- Tilting seat for a 150 g action camera on a quadcopter's nose. Set by hand from 10° to 45° upward, then clamped.
- Datum: the pivot, a 5 mm round bar. Sizes are for the seat at 0°, y rearward, z up.
- It sits between two side plates 25 mm apart. Screws squeeze them together at (22, 0), through the ends of a 6 mm bar that this part holds firmly.
- The side plates' top edges run from (−5.5, 6.9) to (28, −0.8) and stay still as the seat tilts.
- A fixed plate lies 21 mm below the pivot, from y = 19 back.
- The camera has two fingers, 3 mm thick with 7.5 mm end radius, an M5 thumbscrew with an 11 mm head, and an M5 nut 8 mm across flats. The head overhangs the side plates.
- Load: 13 N at the camera, about 50 mm from the pivot.
- 55 °C in a parked van. Make 1,000 a year.

The thumbscrew fixes the height. With the finger axis at (12.5, 22), a 45° tilt leaves it 6.5 mm from the side plates' edges, so an 11 mm head clears them by 1 mm.

The body is 25.1 mm wide in a 25 mm gap, so the clamp screws press the side plates onto it and friction holds the 0.65 N m. The pivot bore is reamed to 5.05 mm, to turn, and the other to 5.95 mm, to grip its bar.

I print it in PETG. It needs no mould and is stiff enough to be squeezed; PLA would soften in the van. It stands on its flat underside with the fingers up, so it needs no supports. The cost is that a hard blow can split the fingers between layers. A solid foot therefore joins them 8.2 mm below the axis, just clear of the camera's 7.5 mm finger ends, with a 1.5 mm fillet at its base.

The gaps are 3.2 mm. One outer finger has a pocket 2 mm deep for the nut.

CAD program (CadQuery, mm):

```python
"""Camera mount. Tilting seat of the action camera. Origin on the pivot; it is printed on its flat underside."""

import cadquery as cq

bay = 25  # between the side plates
clamp_reach = 22  # from the pivot to the clamp screws
standoff_d = 5
clamp_d = 6  # the clamp bar; wide enough to bear on both flanks of the curved slot in each side plate, along which its screws travel
grip = 0.05  # by which the clamp bar's bore is tight
mount_w = bay + 0.1  # the side plates squeeze the mount
sleeve_r = 4.3
pivot_bore = standoff_d + 0.05  # reamed to turn on its standoff; the mount is tight on the clamp bar
finger_t, finger_gap, outer_finger_t, finger_r, finger_bore = 3, 3.2, 4, 7.5, 5.3  # GoPro three-finger mount, for the camera's own M5 thumbscrew and nut
finger_axis = (12.5, 22)  # behind and above the pivot
finger_foot, finger_blend = 17, 1.5
finger_room = 8.2  # from the axis down to the solid foot that joins the fingers
nut_flats, nut_depth = 8.2, 2  # pocket of the M5 nut
base_t, base_bevel, base_r = 9.2, 2, 3.5

front, rear, half = -sleeve_r, clamp_reach + base_t / 2, base_t / 2
base = (
    cq.Workplane("YZ")
    .polyline([(front + base_bevel, -half), (rear - base_bevel, -half), (rear, base_bevel - half),
               (rear, half), (front, half), (front, base_bevel - half)])
    .close()
    .extrude(mount_w / 2, both=True)
    .edges("|X").edges(">Z").fillet(base_r)
)

fingers_w, gap_x = finger_t + 2 * (finger_gap + outer_finger_t), (finger_t + finger_gap) / 2
finger_y, finger_z = finger_axis
fingers = (
    cq.Workplane("YZ")
    .moveTo(finger_y - finger_foot / 2, half)
    .lineTo(finger_y + finger_foot / 2, half)
    .lineTo(finger_y + finger_r, finger_z)
    .threePointArc((finger_y, finger_z + finger_r), (finger_y - finger_r, finger_z))
    .close()
    .extrude(fingers_w / 2, both=True)
)

part = base.union(fingers)
seat = part.faces("|Z").faces(">Z").val()
part = part.newObject(seat.innerWires()[0].Edges()).fillet(finger_blend)

gaps = (
    cq.Workplane("XY", origin=(0, finger_y, finger_z - finger_room))
    .pushPoints([(-gap_x, 0), (gap_x, 0)])
    .box(finger_gap, finger_foot, 2 * finger_room, centered=(True, True, False))
)
bores = (
    cq.Workplane("YZ")
    .circle(pivot_bore / 2)
    .moveTo(clamp_reach, 0).circle((clamp_d - grip) / 2)
    .moveTo(finger_y, finger_z).circle(finger_bore / 2)
    .extrude(mount_w / 2, both=True)
)
nut = (
    cq.Workplane("YZ", origin=(fingers_w / 2, finger_y, finger_z))
    .polygon(6, nut_flats, circumscribed=True)
    .extrude(-nut_depth)
)

result = part.cut(gaps).cut(bores).cut(nut)
```
